- Sits on a spindle between the upper bearing and an aluminium rotor, and sets the rotor square and central at 48,000 rpm.
- Heights from the top of the bearing's inner ring:
  - 0: inner ring, 12 mm bore, 17.1 mm outside. The outer ring beside it stands still.
  - 0 to 5.5: shaft seat, 12.009 mm; above it the shaft is 10 mm.
  - 0 to 4: fixed cover with a 25.6 mm bore. Purge gas comes in through it below 1.5 and should escape only through a narrow gap.
  - 9: the rotor's seating face, 25 mm across, with a spigot 18.025 mm (h6) reaching 3 mm down.
- A nut clamps the rotor down with 5 kN.
- The rotor reaches 110 °C and must not loosen. Fore-vacuum.
- Yearly need: 300.

Aluminium grows about twice as much as steel when hot. So the rotor's spigot goes inside a steel recess, where heat tightens the fit. The recess is 18 mm H6, which gives 0.001 to 0.025 mm of interference. It is 3.5 mm deep, so the 3 mm spigot never bottoms and the rotor lands on the end face.

17-4PH is strong and needs no plating in vacuum. The collar is turned, then both ends are ground to within 0.005 mm, because any tilt here is multiplied at the blade tips. The clamp puts about 25 MPa on the upper face and at most 65 MPa on the smaller lower one.

The 11.99 mm bore presses on the shaft seat. The lowest 1.5 mm is only 16 mm across. It touches the inner ring alone and leaves purge gas a way in. Above that, the 25 mm outside leaves a 0.3 mm gap to the cover.

The model, in CadQuery:

```python
"""Seal collar."""

import cadquery as cq

EDGE, FINE = 0.5, 0.3  # chamfers
UPPER = dict(z=112, bore=12, d=28, h=8, ball=4.8, inner_land=17.1, outer_land=23.2)  # bearing 6001
COLLAR_D = 25
COLLAR_H = 9
COLLAR_BOSS = 16
COLLAR_BORE = UPPER["bore"] - 0.01
SPIGOT_D = 18
SPIGOT_H = 3
BYPASS_H = 1.5
COLLAR_FLOOR = COLLAR_H - SPIGOT_H - EDGE

result = (
    cq.Workplane("XY")
    .circle(COLLAR_BOSS / 2)
    .extrude(BYPASS_H)
    .faces(">Z")
    .workplane()
    .circle(COLLAR_D / 2)
    .extrude(COLLAR_H - BYPASS_H)
    .faces(">Z")
    .workplane()
    .cboreHole(COLLAR_BORE, SPIGOT_D, COLLAR_H - COLLAR_FLOOR)
    .faces(">Z")
    .edges()
    .chamfer(FINE)
    .faces("<Z")
    .edges(cq.selectors.RadiusNthSelector(0))
    .chamfer(FINE)
)
```
